Two of these hold a round battery pack down in a sealed outdoor lamp, 120,000 a year in all. The pack is 33 mm across and weighs 295 g, and the lamp may hang at any angle, so each one carries about 1.5 N in any direction.

Measure from the plane of two cast seats, 6 mm across and 45 mm apart, with the pack midway between them. Its axis runs across that line, 10.5 mm above the plane. Each seat has a hole for an M3 screw with a 5.6 mm head. A foam pad, 14 x 20 mm with the 20 across the pack and 3 mm thick when free, sits between your part and the top of the pack and must end up 2 mm thick. A cover plate lies 34.7 mm above the seats. A circuit board lies level with the seats, its edge 27.5 mm from the middle of the pack on one side. The owner must be able to take the part off with a screwdriver.

A hat section in galvanised DX51D strip, stamped and bent, needs no coating inside a sealed lamp. The load is small: 1.5 N in the middle of a 34 mm span gives under 10 MPa in strip 14 wide and 0.8 thick. The squeezed foam pushes harder. On the round pack it bears over some 11 mm of its 20, and at 50 kPa, as a fairly firm foam gives, that makes 14 x 11 x 0.05 = 8 N. Both together give about 54 MPa, and DX51D seldom yields below 140.

The inside height follows from the stack: 10.5 to the axis, 16.5 to the top of the pack and 2 of foam make 29 mm. The outside is then 29.8, which stays under the cover plate. The inside width of 34 leaves 0.5 mm on each side of the pack. Strip width matches the pad.

The feet reach 53 mm overall, with 3.7 mm holes 45 apart. That leaves 1 mm to the circuit board. Inside bend radii are 1 mm, so the bend at the foot ends 0.9 mm before the screw head begins and the head sits flat.

The part in FreeCAD (millimetres):

```python
"""Battery strap. A hat section, its feet on z = 0, the plane of the seats.

HEIGHT, FLOOR_Z, SEAT_Z and PACK_Z are levels in the lamp's housing, counted from its open rim towards its floor:
the seats are at 41 and the pack's axis at 30.5, which is 10.5 above the seats.
"""

import FreeCAD as App
import Part
from FreeCAD import Vector

HEIGHT = 51
WALL = 2
FLOOR_Z = HEIGHT - WALL
POST_H = 8
SEAT_Z = FLOOR_Z - POST_H
SCREW_HOLE = 3.7
PACK_D = 33
STRAP_W = 14
STRAP_T = 0.8
STRAP_R = 1
STRAP_SPAN = 34
STRAP_HOLES = 45
STRAP_L = 53
PAD_T = 3
PAD_SQUEEZE = 1
PACK_Z = FLOOR_Z - PAD_T + PAD_SQUEEZE - PACK_D / 2  # the pack's axis; a second foam pad keeps the pack off the warm floor
STRAP_H = SEAT_Z - PACK_Z + PACK_D / 2 + PAD_T - PAD_SQUEEZE

half = STRAP_SPAN / 2
side = [
    (half, STRAP_H),
    (half, 0),
    (STRAP_L / 2, 0),
    (STRAP_L / 2, STRAP_T),
    (half + STRAP_T, STRAP_T),
    (half + STRAP_T, STRAP_H + STRAP_T),
]
outline = side + [(-y, z) for y, z in reversed(side)]
points = [Vector(-STRAP_W / 2, y, z) for y, z in outline]
profile = Part.Face(Part.makePolygon(points + points[:1]))
strap = profile.extrude(Vector(STRAP_W, 0, 0))


def is_bend(edge):
    along_x = edge.BoundBox.XLength > STRAP_W / 2
    return along_x and abs(edge.CenterOfMass.y) < half + 2 * STRAP_T


def is_inside(edge):
    return STRAP_T / 2 < edge.CenterOfMass.z < STRAP_H + STRAP_T / 2


# inside of the bends, then outside
strap = strap.makeFillet(STRAP_R, [e for e in strap.Edges if is_bend(e) and is_inside(e)])
strap = strap.makeFillet(STRAP_R + STRAP_T, [e for e in strap.Edges if is_bend(e) and not is_inside(e)])

# screw holes in the feet
for y in (-STRAP_HOLES / 2, STRAP_HOLES / 2):
    strap = strap.cut(Part.makeCylinder(SCREW_HOLE / 2, STRAP_H / 2, Vector(0, y, 0)))

result = strap
Part.show(result)
```
